It ties a robot's leaning frame together at the top and carries neck and shoulder drives. x across and y rearward from the neck axis, z from the floor.

- Frame: M6 nuts 1.5 proud of post faces at x ±197.5; y −134.5 and 4.4 at z 1,235, y −121 and 17.6 at z 1,315. Posts vary; shims allowed.
- Shoulder housings: flanges at x ±204, axis y −61, z 1,288; 44 spigot, four M4 on 54 at 45°.
- Top face z 1,350. Bolted up against the underside, z 1,346: neck housing, 44 spigot, four M4 on 54, on the axes; motor at y −60, 22 pilot, four M4 on 32 at 45°.
- M4: (±58, −24), (±52, 32), (49, −6), (61, −6). M6 stops: (±36, 15). M3 switch: (±9, 47.5). Cable grommet 24: (13, −98).

Worst load: 70 N on the head at z 1,577. Indoors; 200 yearly.

Neck and shoulders have to keep their places to each other, so one sheet carries all three: a U of 4 mm 5052 aluminium, laser cut and bent with a 5 mm inside radius. Holes and threads that matter are made after bending, in a jig.

The flanks' inner faces are 400 mm apart. That leaves 1 mm between each flank and the nut heads, for shims that take up the frame's error. The 7.5 mm holes for the M6 screws help too. The flanks slope with the posts.

A sideways 70 N on the head makes about 16 N m at the top, half to each side. Through the neck and motor holes about 95 mm of width is left: 8,000 / (95 × 4² / 6) = 32 MPa, which is low for this alloy. A tongue at the rear carries the switch, and two 36 mm holes save weight.

The part in CadQuery (millimetres):

```python
"""Shoulder plate. The neck axis stands at y = 145 here; x and z are as in the brief."""

import math
import cadquery as cq

LEAN, SCREEN_Y, SCREEN_Z = 9.4, -161, 600
SHOULDER_Y = 84
SHOULDER_Z = 1288
NECK_Y = 145
TUBE = 25
POST_DEPTHS = (65.5, 202.5)
PLATE_T, PLATE_TOP, PLATE_LOW, PLATE_X, PLATE_BOLT_Z = 4, 1350, 1215, 200, (1235, 1315)
YAW_RANGE = 45
OVERRUN = 3
MOTOR_PILOT = 22
MOTOR_HOLES_R = 16
BUFFER_D, BUFFER_R, STOP_SLEEVE, SWITCH_HOLES, SWITCH_W, SWITCH_GAP = 16, 39, (6.4, 10, 12), 18, 10, 1.5
MODULE = 1.5
PINION_TEETH = 20
GEAR_TEETH = 60
STOP_PIN_R = 36
HANGER_CLIP = (36, -10, 1245)


def sin(a):
    return math.sin(math.radians(a))


def cos(a):
    return math.cos(math.radians(a))


def ring(r, count, first=0):
    return [(r * cos(first + 360 * k / count), r * sin(first + 360 * k / count)) for k in range(count)]


def spots(points, x=0, y=0):
    return [(x + a, y + b) for a, b in points]


CAMERA_HOLE = (13, 47)  # where the collar's cables pass the shoulder plate
COLLAR_POSTS = [(x, NECK_Y + y) for x, y in ((-58, -24), (58, -24), (-52, 32), (52, 32))]
CLEAR = {3: 3.4, 4: 4.5, 5: 5.5, 6: 6.6, 8: 9}
CLINCH = {3: (4.2, 6.3, 1.5), 4: (5.4, 7.9, 2), 5: (6.4, 8.7, 2), 6: (8.7, 11, 4)}  # self-clinching nuts: hole, body, height
SIDES = (-1, 1)  # the robot's right, then its left


def lean_y(depth, z):
    """The y of a line along the torso at that depth, at height z."""
    return SCREEN_Y + (depth + (z - SCREEN_Z) * sin(LEAN)) / cos(LEAN)


PLATE_OUT, PLATE_UNDER, GEAR_GAP = PLATE_X + PLATE_T, PLATE_TOP - PLATE_T, MODULE * (PINION_TEETH + GEAR_TEETH) / 2
SPIGOT_D = 44
SHOULDER_BOLTS = ring(27, 4, 45)
NECK_BOLTS = ring(27, 4)
MOTOR_BOLTS = ring(MOTOR_HOLES_R, 4, 45)
YAW_CLEAR = math.degrees(math.acos((STOP_PIN_R**2 + BUFFER_R**2 - (BUFFER_D + STOP_SLEEVE[1]) ** 2 / 4) / (2 * STOP_PIN_R * BUFFER_R))) + OVERRUN
YAW_BUFFERS = [(side * BUFFER_R * sin(YAW_RANGE + YAW_CLEAR), NECK_Y + BUFFER_R * cos(YAW_RANGE + YAW_CLEAR)) for side in SIDES]
YAW_SWITCH = (0, NECK_Y + STOP_PIN_R + (STOP_SLEEVE[1] + SWITCH_W) / 2 + SWITCH_GAP)
GROMMET_D = 24

SWITCH_BOLTS = [(-SWITCH_HOLES / 2, 0), (SWITCH_HOLES / 2, 0)]
PLATE_BOLTS = [(lean_y(d, z), z) for d in POST_DEPTHS for z in PLATE_BOLT_Z]
HANGER_Y = NECK_Y + HANGER_CLIP[1] + 4
HANGER_BOLTS = [(HANGER_CLIP[0] + x, HANGER_Y) for x in (13, 25)]
PLATE_THREADS = {4: COLLAR_POSTS + HANGER_BOLTS, 3: spots(SWITCH_BOLTS, *YAW_SWITCH)}

knee, near, far = PLATE_UNDER - 12, POST_DEPTHS[0] - TUBE / 2 - 1, POST_DEPTHS[1] + TUBE / 2 + 2
front, back = round(lean_y(near, knee)), round(lean_y(far, knee)) + 6

# the bent sheet: inside radius 5
inside = (
    cq.Workplane("XY", origin=(0, 0, PLATE_LOW))
    .box(2 * PLATE_X, 500, PLATE_UNDER - PLATE_LOW, centered=(True, True, False))
    .edges("|Y and >Z")
    .fillet(5)
)
sheet = (
    cq.Workplane("XY", origin=(0, 0, PLATE_LOW))
    .box(2 * PLATE_OUT, 500, PLATE_TOP - PLATE_LOW, centered=(True, True, False))
    .edges("|Y and >Z")
    .fillet(5 + PLATE_T)
    .cut(inside)
)

flank = (
    cq.Workplane("YZ")
    .polyline([
        (lean_y(near, PLATE_LOW), PLATE_LOW),
        (lean_y(far, PLATE_LOW), PLATE_LOW),
        (back, knee),
        (back, PLATE_TOP + 5),
        (front, PLATE_TOP + 5),
        (front, knee),
    ])
    .close()
    .extrude(250, both=True)
    .edges("|X and <Z")
    .fillet(8)
)

# tongue for the neck's home switch
tongue = (
    cq.Workplane("XY", origin=(0, back, PLATE_UNDER))
    .rect(50, 32)
    .extrude(PLATE_T)
    .edges("|Z")
    .fillet(6)
)

plate = sheet.intersect(flank).union(tongue)

# holes in the top
plate = (
    plate.copyWorkplane(cq.Workplane("XY", origin=(0, 0, PLATE_TOP)))
    .pushPoints([(0, NECK_Y)])
    .hole(SPIGOT_D + 0.2)
    .pushPoints([(0, NECK_Y - GEAR_GAP)])
    .hole(MOTOR_PILOT + 0.2)
    .pushPoints(spots(NECK_BOLTS, 0, NECK_Y) + spots(MOTOR_BOLTS, 0, NECK_Y - GEAR_GAP))
    .hole(CLEAR[4])
    .pushPoints(YAW_BUFFERS)
    .hole(CLINCH[6][0])
    .pushPoints([CAMERA_HOLE])
    .hole(GROMMET_D)  # for the collar's cables
    .pushPoints([(side * 90, NECK_Y) for side in SIDES])
    .hole(36)  # lightening
)
for d, places in PLATE_THREADS.items():
    plate = plate.pushPoints(places).hole(d)

# holes through both flanks
plate = (
    plate.copyWorkplane(cq.Workplane("YZ", origin=(PLATE_OUT, 0, 0)))
    .pushPoints(PLATE_BOLTS)
    .hole(7.5)
    .pushPoints([(SHOULDER_Y, SHOULDER_Z)])
    .hole(SPIGOT_D + 0.2)
    .pushPoints(spots(SHOULDER_BOLTS, SHOULDER_Y, SHOULDER_Z))
    .hole(CLEAR[4])
)

result = plate
```
